We need the stator core for the lower radial magnetic bearing of a vacuum pump. Four electromagnets, on +x, +y, −x and −y, steady a shaft at 27,000 rpm. Each must pull at least 40 N at 1.5 A, and the currents change constantly. Radii are from the shaft's axis, angles from +x.

- Shaft target: 49 mm diameter, 0.4 mm gap all round.
- Coils: eight of 130 turns, two per magnet, every 45° from 22.5°. Openings are 10.4 mm wide and 16.4 mm along the axis. They fill radius 28 to 41 mm and go in from the bore. Neighbouring magnets have like poles side by side.
- Aluminium column round it: 100 mm bore, may be heated to 150 °C.
- Key rod: 3 mm, at radius 46 mm and 33°.
- Leads: passages 8 mm wide at 135° and 315°, in to radius 42.5 mm.
- Distance rings, 96 mm bore, on both end faces.

It stands in potting and nitrogen. Make 400 a year.

The pull must follow a changing current, and eddy currents in solid iron would delay it. So the core is 0.35 mm electrical sheet, laser-cut with 0.2 mm to spare in the bore and on the outside, bonded 16 mm high, ground to size on both, and epoxy-coated all but the outside.

The poles are 10 mm wide with parallel sides and no shoes, so wound coils slide on from the bore. At 1.5 A, 4π×10⁻⁷ × 2 × 130 × 1.5 / 0.0008 = 0.61 T. Over 160 mm² a pole, the pair pulls 0.61² × 0.00016 / (4π×10⁻⁷) × cos 22.5° = 44 N. The 7 mm ring behind the poles carries 0.61 × 10 / 7 = 0.87 T.

The lead notches and rod hole lie between magnets, where like poles meet and little flux passes. The notches reach deeper than the coil slots' 43 mm radius and would cut the ring through, so a boss keeps 2.5 mm of iron behind each.

The outside is 100.1 mm. At 150 °C the column opens 0.3 mm, drops over it and grips as it cools. A laser-cut edge can stray by 0.05 mm, which would take all of this 0.1 mm grip and, in the bore, cut the pull to 44 × (0.4 / 0.45)² = 35 N. Hence the grinding.

CAD program (FreeCAD, mm):

```python
"""Lower magnet core. Eight poles make four electromagnets, on +x, +y, -x and -y."""

import FreeCAD as App
import Part
from FreeCAD import Vector

PLUG_ANGLE = -135
COLUMN_BORE = 100
RADIAL_GAP = 0.4
SHRINK = 0.1  # the column goes over the stators at 150 C, and grips them up to 85 C
TARGET_D = 49
POLE_BORE = TARGET_D + 2 * RADIAL_GAP
POLES = 8
POLE_W = 10
SLOT_D = 86
LOW_POLE_L = 16
KEY_BORE = 3.2
KEY_CIRCLE = 92
KEY_ANGLE = 33
POWER_ANGLE = PLUG_ANGLE + 270
NOTCH_W = 8
NOTCH_R = 42.5
NOTCH_WEB = 2.5


def turned(shape, angle):
    return shape.rotated(Vector(0, 0, 0), Vector(0, 0, 1), angle)


def cylinder(radius, height, x=0, angle=0):
    """A cylinder centred on z = 0, its axis at x, turned about the z axis."""
    return turned(Part.makeCylinder(radius, height, Vector(x, 0, -height / 2)), angle)


def notch(height):
    """A slot with a round floor, open to the outside on +x."""
    z = -height / 2
    x = NOTCH_R + NOTCH_W / 2
    end = COLUMN_BORE - NOTCH_R
    a = Vector(x, NOTCH_W / 2, z)
    b = Vector(x, -NOTCH_W / 2, z)
    c = Vector(end, -NOTCH_W / 2, z)
    d = Vector(end, NOTCH_W / 2, z)
    wire = Part.Wire([
        Part.Arc(a, Vector(NOTCH_R, 0, z), b).toShape(),
        Part.LineSegment(b, c).toShape(),
        Part.LineSegment(c, d).toShape(),
        Part.LineSegment(d, a).toShape(),
    ])
    return Part.Face(wire).extrude(Vector(0, 0, height))


def stator_outline(length):
    """What sits in the column has a hole for the key rod, a notch for the power leads and one for the signals."""
    outline = cylinder((COLUMN_BORE + SHRINK) / 2, length, angle=POWER_ANGLE)
    outline = outline.cut(cylinder(POLE_BORE / 2, 2 * length, angle=POWER_ANGLE))
    for angle in (POWER_ANGLE, POWER_ANGLE + 180):
        outline = outline.cut(turned(notch(2 * length), angle))
    return outline.cut(cylinder(KEY_BORE / 2, 2 * length, KEY_CIRCLE / 2, KEY_ANGLE))


length = LOW_POLE_L

slots = cylinder(SLOT_D / 2, 2 * length, angle=POWER_ANGLE)
# each bar leaves two opposite poles
for i in range(POLES // 2):
    bar = Part.makeBox(2 * SLOT_D, POLE_W, 4 * length, Vector(-SLOT_D, -POLE_W / 2, -2 * length))
    slots = slots.cut(turned(bar, (i + 0.5) * 360 / POLES))
for angle in (POWER_ANGLE, POWER_ANGLE + 180):
    slots = slots.cut(cylinder(NOTCH_W / 2 + NOTCH_WEB, 4 * length, NOTCH_R + NOTCH_W / 2, angle))

core = stator_outline(length).cut(slots)

result = core.removeSplitter()
Part.show(result)
```
